- Holds a flooded electric motor in the middle of a propeller duct. 18,000 a year.
- Datum: duct axis, z = 0 at the inlet, z along the flow, in mm.
- Duct: three seats 120° apart, open toward the inlet, ending at radius 32.6 and 7.5 deep. Two are 6.5 wide, with a 2.2 mm radial screw at z 3.8. The third is 7.5 wide, continues 4.9 wide to z 11.7, and has its screw at z 9.
- Stator: 8 mm bore, z 10 to 20, bonded on.
- Two flanged sleeve bearings, 5.5 across and 4 long, with flanges seated at z 1 and z 22; they must be in line.
- A 4 mm lead leaves along the wide seat at z 3. Three 1.5 mm wires pass to the stator.
- A round cap, 29.4 across and 26 inside, closes the inlet side at z 0. Its finger, 4.2 wide, shuts the lead in along the wide arm as far as radius 25. The turning hub begins at z 8.3.
- Thrust 18 N either way, torque 0.18 N m, in sea water.

One moulding in PA6-GF30 joins hub, bearing tube and arms, so no joint lies between the bearings and the arms' ends. The tube is cored, then reamed to 5.5 mm right through in one pass, which puts both sleeves in line. Outside it tapers slightly from 7.96 mm for draft, and the stator is bonded over it.

Two arms are 2.8 mm wide and 7.5 mm deep, thin across the flow. A third of 18 N on an 18 mm arm gives 108 N mm / 26 mm³, about 4 MPa. The torque bends the arms the thin way: 180 N mm / (3 × 32.5 mm) is 1.85 N at each arm's end, and 33 N mm / 9.8 mm³ adds 3.4 MPa. Together that is about 7.5 MPa, little for this nylon even when wet. They widen to 6.2 mm at the duct for their screws. The third arm is 7.2 mm wide, because it hides the lead in a 4.5 mm groove; its screw therefore goes into a lug above.

A 4.2 mm hole passes the three wires. Two tongues centre the cap. The hub ends at z 7.5, which leaves 0.8 mm to the turning part. Arm roots have 0.8 mm of radius.

The part in CadQuery (millimetres):

```python
"""Motor carrier."""

import math
import cadquery as cq

POD_R = 14.7
ARMS, ARM_H, ARM_W, ARM_PAD_W, ARM_R, ARM_SCREW_Z = 3, 7.5, 2.8, 6.2, 32.5, 3.8
LEAD_ARM_W, LEAD_ARM_LUG, LEAD_ARM_SCREW_Z = 7.2, (4.6, 11.5), 9
LEAD_D = 4
LEAD_Z = 3
SLEEVE_D = 5.5
TUBE_D = 8
TUBE_Z = (1, 22)
STATOR_Z = (10, 20)
ROOT_R = 0.8
PHASE_HOLE_D = 4.2
PHASE_HOLE_R = 7.2
SIDES = (1, -1)


def turned(*points):
    """A solid of revolution from (radius, height) corners."""
    return cq.Workplane("XZ").polyline(points).close().revolve(360, (0, 0, 0), (0, 1, 0))


def shrunk(points, by):
    """A counter-clockwise polygon with every side moved in."""
    out = []
    for before, here, after in zip(points[-1:] + points, points, points[1:] + points[:1]):
        a, b = (cq.Vector(p[1] - q[1], q[0] - p[0], 0).normalized() for p, q in ((before, here), (here, after)))
        move = (a + b) * (by / (1 + a.dot(b)))
        out.append((here[0] + move.x, here[1] + move.y))
    return out


def drafted(points, *levels):
    """A polygon lofted through levels of (height, how far its sides are moved in)."""
    wires = [cq.Wire.makePolygon([cq.Vector(x, y, z) for x, y in shrunk(points, by)], close=True) for z, by in levels]
    return cq.Workplane(obj=cq.Solid.makeLoft(wires, True))


ARM_SCREWS_AT = [(360 * k / ARMS, ARM_SCREW_Z if k else LEAD_ARM_SCREW_Z) for k in range(ARMS)]  # angle from the wide arm, height


def lead_way(start, end):
    # The open groove that the motor's lead lies in
    r = LEAD_D / 2 + 0.25
    return (
        cq.Workplane("YZ", origin=(start, 0, 0))
        .moveTo(-r, LEAD_Z)
        .threePointArc((0, LEAD_Z + r), (r, LEAD_Z))
        .lineTo(r + 0.1, -1)
        .lineTo(-r - 0.1, -1)
        .close()
        .extrude(end - start)
    )


def cap_tongue(side):
    """One of two that centre the pod cap."""
    floor, bore = ARM_H - 2, POD_R - 1.8
    ring = turned((bore - 1.4, -3), (bore - 0.05, -3), (bore, 0), (bore + 0.4, 0), (bore + 0.4, floor + 1), (bore - 3, floor + 1), (bore - 3, floor), (bore - 1.55, floor))
    ring = ring.edges("%CIRCLE").filter(lambda e: e.Center().z > 1 and bore - 2 < e.radius() < bore - 1).fillet(ROOT_R)
    grow = (floor + 4) * math.tan(math.radians(1))
    wedge = drafted([(-5.5, 5), (5.5, 5), (5.5, 15), (-5.5, 15)], (-3, 0), (floor + 1, -grow))
    return ring.intersect(wedge).rotate((0, 0, 0), (0, 0, 1), 90 - 90 * side)


def carrier_moulding():
    """Hub, bearing tube and three arms in one; the wide arm carries the lead, and has its screw in a lug above it."""
    pad, arm, lead, (lug_w, lug_top) = ARM_PAD_W / 2, ARM_W / 2, LEAD_ARM_W / 2, LEAD_ARM_LUG
    slim = [(13.5, -arm), (24, -arm), (27, -pad), (ARM_R, -pad), (ARM_R, pad), (27, pad), (24, arm), (13.5, arm)]
    wide = [(13.2, -lead), (ARM_R, -lead), (ARM_R, lead), (13.2, lead)]
    lug = [(25.5, -lug_w / 2), (ARM_R, -lug_w / 2), (ARM_R, lug_w / 2), (25.5, lug_w / 2)]
    tube, floor = TUBE_D / 2, ARM_H - 2

    carrier = turned(
        (2.6, TUBE_Z[0]), (tube + 0.2, TUBE_Z[0]), (tube + 0.3, floor), (POD_R - 1.9, floor), (POD_R - 1.8, 0), (POD_R - 0.1, 0), (POD_R, ARM_H), (tube + 1.2, ARM_H), (tube + 1.15, STATOR_Z[0]),
        (tube - 0.02, STATOR_Z[0]), (tube - 0.13, TUBE_Z[1] - 0.3), (tube - 0.35, TUBE_Z[1]), (2.6, TUBE_Z[1]), (2.5, STATOR_Z[0]),
    )
    # Both roots under the floor, and the tube's root above it
    carrier = (
        carrier.edges("%CIRCLE")
        .filter(lambda e: floor - 0.5 < e.Center().z < ARM_H + 0.5 and e.radius() < POD_R - 1)
        .fillet(ROOT_R)
    )

    for k, outline in enumerate((wide, slim, slim)):
        carrier = carrier.union(drafted(outline, (0, 0.12), (ARM_H, 0)).rotate((0, 0, 0), (0, 0, 1), 120 * k))
    # The upright corners between the arms and the hub
    carrier = (
        carrier.edges()
        .filter(lambda e: 1 < e.Center().z < ARM_H - 1 and abs(math.hypot(e.Center().x, e.Center().y) - POD_R) < 0.5)
        .fillet(ROOT_R)
    )

    carrier = carrier.union(drafted(lug, (ARM_H, 0), (lug_top, 0.06)))
    for side in SIDES:
        carrier = carrier.union(cap_tongue(side))

    phase_hole = cq.Workplane(origin=(-PHASE_HOLE_R, 0, TUBE_Z[0])).circle(PHASE_HOLE_D / 2).extrude(STATOR_Z[0])
    return carrier.cut(lead_way(11, 40)).cut(phase_hole)


carrier = carrier_moulding().cut(cq.Workplane().circle(SLEEVE_D / 2).extrude(TUBE_Z[1] + 1))
for turn, z in ARM_SCREWS_AT:
    screw_hole = (
        cq.Workplane(origin=(0, 0, z))
        .polyline([(ARM_R, 0), (ARM_R, 0.85), (ARM_R - 6, 0.85), (ARM_R - 6.5, 0)])
        .close()
        .revolve(360, (0, 0, 0), (1, 0, 0))
    )
    carrier = carrier.cut(screw_hole.rotate((0, 0, 0), (0, 0, 1), turn))

result = carrier
```
